This part carries the tilt axis of a cassette cradle on a sliding deck, whose flat top lies 19 mm below the axis: two bearing plates go on its ends, with their inner faces 204 mm apart, and the cradle's eyes, 89 to 101 mm either side of centre, turn 8 mm below the axis; between them the cradle is open above the part. Lying back, the cradle rests two feet, 62 to 108 mm either side of centre, against it in a plane 14 mm in front of the axis, with 290 N in all. It also holds an upward-looking sensor, 10.8 mm thick, with screws 25.4 mm apart and 6 mm above the deck, whose light leaves 5.4 mm in front of its back and must miss a guide reaching 20 mm in front of the axis; the sensor hood's legs, 58 to 59 mm from centre, reach back to 9.5 mm in front of the axis, posts stand 31 mm behind it, and 100 are needed a year. Two cable tie mounts, each on an M3 screw, sit on the part's top for the sensor's lead and the cradle's earth wire: seen from the front, one is 13 mm behind the axis and 33 mm left of centre, the other in line with the axis and 8 mm right of centre.

Height is tight: 19 − 8 = 11 mm between deck and the cradle's eyes. A bar milled flat from aluminium, 10 mm thick and 204 mm long, leaves 1 mm. The tie mounts stand higher, but in the open middle of the cradle.

The front edge has three levels:

- **Ends, 14 mm in front of the axis:** the cradle's feet land here, at under 1 MPa.
- **Nose, 19 mm:** the sensor screws on here. On a front at 14 mm its light would leave at 19.4 mm and hit the guide.
- **Bays, 7 mm:** these clear the hood's legs by 2.5 mm.

The back edge, 25 mm behind the axis, stays 6 mm off the posts.

Four sunk M4 screws hold the bar down. Two 4 mm dowels, 152 mm apart, set it square, because clearance holes alone would let the axis skew. Each end has two M3 threads for its bearing plate and two pressed 3 mm pins that take the load off those screws. Two M3 threads through the bar take the cable tie mounts.

The model, in FreeCAD:

```python
"""Pivot bar. Carries the bearing plates (cheeks) and the load sensor; the cradle's feet meet its front face at full tilt.
The origin lies on the deck, 19 below the tilt axis; x runs to the back, y to the left and z up."""

import FreeCAD as App
import Part
from FreeCAD import Vector

UP = Vector(0, 0, 1)
DOWN = Vector(0, 0, -1)
LEFT = Vector(0, 1, 0)
RIGHT = Vector(0, -1, 0)
BACK = Vector(1, 0, 0)
PITCH = {3: 0.5, 4: 0.7, 5: 0.8, 6: 1, 8: 1.25, 10: 1.5}  # metric coarse threads
CLEAR = {3: 3.4, 4: 4.5, 5: 5.5, 6: 6.6, 8: 9}  # clearance holes to ISO 273
CAP_HEAD = {3: 5.5, 4: 7, 5: 8.5, 6: 10}
TIGHT, SLIP = 0.02, 0.02  # a dowel's holes are reamed so much under size where it is pressed, and over size where it slips in
PIVOT_X = -229
PIVOT_Z = 29
DECK_TOP = 10
BAR_X, BAR_HALF, BAR_T, BAR_SINK, BAR_HOLES = (-14, 25), 102, 10, 4, [(1, 48), (17, 48)]
BAR_NOSE_X = -19
BAR_BAY_X, BAR_BAY_Y, BAR_BAY_R = -7, (20, 63), 4.5
CHEEK_HOLES = [(-1, -15), (19, -15)]
BAR_PINS = [(9, 76)]
BAR_PIN_D = 4
CHEEK_PINS = [(-6.5, -12.5), (13.5, -12.5)]
CHEEK_PIN_D = 3
CHEEK_PIN_DEEP = 6.5
SENSOR_SIZE, SENSOR_BEHIND, SENSOR_PITCH = (20, 31, 10.8), 14, 25.4  # the sensor's height, width and thickness; its screws lie 14 below its top, 25.4 apart
BAR_TIES = {"bar": (-216, 33, BACK, 4.5), "axis": (-229, -8, LEFT, 1.6)}


def both(pairs, k=1):
    """The pairs, and their mirror images in coordinate k."""
    return [(u * s, v) if k == 0 else (u, v * s) for s in (1, -1) for u, v in pairs]


def grid(middles, du, dv):
    return [(u + a, v + b) for u, v in middles for a in sorted({-du / 2, du / 2}) for b in sorted({-dv / 2, dv / 2})]


def on_z(z, pairs):
    return [(x, y, z) for x, y in pairs]


def symmetric(half, k=1):
    """Corners of an outline from one half, which is mirrored in coordinate k."""
    return [*half, *[(-u, v) if k == 0 else (u, -v) for u, v in reversed(half)]]


def holes(points, way, d, depth):
    return [Part.makeCylinder(d / 2, depth, Vector(*p), way) for p in points]


def blind_threads(points, way, m, engaged):
    """Tapped 1.5 pitches past the screw's tip, and drilled 1.5 further."""
    return holes(points, way, m, engaged + 1.5 * PITCH[m]) + holes(points, way, m - PITCH[m], engaged + 3 * PITCH[m])


def counterbores(points, way, m, depth, sunk):
    return holes(points, way, CLEAR[m], depth) + holes(points, way, CAP_HEAD[m] + 1, sunk)


def tie_holes(*ties):
    return [tie[:2] for tie in ties]


LOAD_SENSOR_HOLES = grid([(0, DECK_TOP + SENSOR_SIZE[0] - SENSOR_BEHIND)], SENSOR_PITCH, 0)

(front, back), (inner, outer) = BAR_X, BAR_BAY_Y
edge = [(back, BAR_HALF), (front, BAR_HALF), (front, outer), (BAR_BAY_X, outer), (BAR_BAY_X, inner), (BAR_NOSE_X, inner)]
corners = [Vector(*p) for p in on_z(0, symmetric(edge))]
bar = Part.Face(Part.makePolygon(corners + corners[:1])).extrude(UP * BAR_T)

# upright edges in the corners of the bays
bay_edges = [e for e in bar.Edges if abs(e.BoundBox.ZLength - BAR_T) < 0.01 and abs(e.CenterOfMass.x - BAR_BAY_X) < 0.01]
bar = bar.makeFillet(BAR_BAY_R, bay_edges)

cuts = counterbores(on_z(BAR_T, both(BAR_HOLES)), DOWN, 4, BAR_T, BAR_SINK)
cuts += holes(on_z(0, both(BAR_PINS)), UP, BAR_PIN_D + SLIP, BAR_T)
cuts += holes([(x - PIVOT_X, y, 0) for x, y in tie_holes(*BAR_TIES.values())], UP, 3, BAR_T)
cuts += blind_threads([(BAR_NOSE_X, y, z - DECK_TOP) for y, z in LOAD_SENSOR_HOLES], BACK, 3, 6)
for s, way in ((1, RIGHT), (-1, LEFT)):
    cuts += blind_threads([(x, s * BAR_HALF, PIVOT_Z + z - DECK_TOP) for x, z in CHEEK_HOLES], way, 3, 9)
    cuts += holes([(x, s * BAR_HALF, PIVOT_Z + z - DECK_TOP) for x, z in CHEEK_PINS], way, CHEEK_PIN_D - TIGHT, CHEEK_PIN_DEEP + 1)

result = bar.cut(cuts).removeSplitter()
Part.show(result)
```
